Please design the rail that stiffens a mower's side wall and carries two crank pins of the deck lift. It is welded along the inner face of the 4 mm wall. 800 a year, outdoors, coated after welding.

Datum: the rear pin's axis, x forward. The second pin is at x 385, same height. Each pin has a 19.9 mm body that passes right through the rail to the wall, and carries up to 2 kN across it, 43 mm inboard of the rail.

Also welded to the rail:
- on its inboard face, a 40 mm wide post centred at x -116, a 16 mm stud at x 30, 3 mm up, and the end of a cross tube 30 wide and 40 high, centred at x 488 on the pins' height;
- on top, a hoop's foot, 20 long and 30 across, centred at x 493.

Each pin is a cantilever, so what matters is how far apart the rail holds it. A closed tube gives two walls for that. At 30 mm deep, their middles are 28 mm apart, and 2 kN at 43 mm becomes about 3.1 kN on the outer wall and 5.1 kN on the inner. On a 20 mm hole through a 2 mm wall, 5.1 kN is about 128 MPa of bearing pressure, which S235 takes.

The section is 30 x 40 mm: 30 to match the hoop's foot, 40 to match the cross tube, and enough to leave 10 mm above and below each hole. The rail is 642 mm long, from just behind the post to the front of the hoop.

It is sawn from stock tube. Both holes are drilled through in one jig, because their 385 mm spacing sets how freely the lift moves. The pins have only 0.1 mm of play in them, and a powder coat of 0.06 mm or more on the holes' walls would take at least 0.12 mm. The pins would not enter coated holes, so both holes are plugged before the rail is coated. The side wall by then covers the rail's outer face, so each hole takes one parallel silicone plug, pushed in from the inboard face through both walls of the tube until it meets the side wall. This leaves the holes' walls bare, so the pins' bodies are greased against rust before they go in.

The model, in FreeCAD:

```python
"""Front rail. x = 0 lies 26 mm ahead of the rear pin's axis."""

import FreeCAD as App
import Part
from FreeCAD import Vector

TUBE = 30
TUBE_WALL = 2
FRONT_RAIL_H = 40
FRONT_RAIL_X = (-165, 477)
PIVOT_X = (-26, 359)
PIN_BODY = 20


def rounded_bar(w, h, r):
    bar = Part.makeBox(FRONT_RAIL_X[1] - FRONT_RAIL_X[0], w, h, Vector(FRONT_RAIL_X[0], -w / 2, -h / 2))
    return bar.makeFillet(r, [e for e in bar.Edges if e.BoundBox.XLength > 1])


def tube(w, h, wall=TUBE_WALL):
    return rounded_bar(w, h, wall + 1).cut(rounded_bar(w - 2 * wall, h - 2 * wall, 1))


rail = tube(TUBE, FRONT_RAIL_H)
for x in PIVOT_X:
    # plugged during coating, to stay bare for the pin
    rail = rail.cut(Part.makeCylinder(PIN_BODY / 2, TUBE + 2, Vector(x, -TUBE / 2 - 1, 0), Vector(0, 1, 0)))

result = rail
Part.show(result)
```
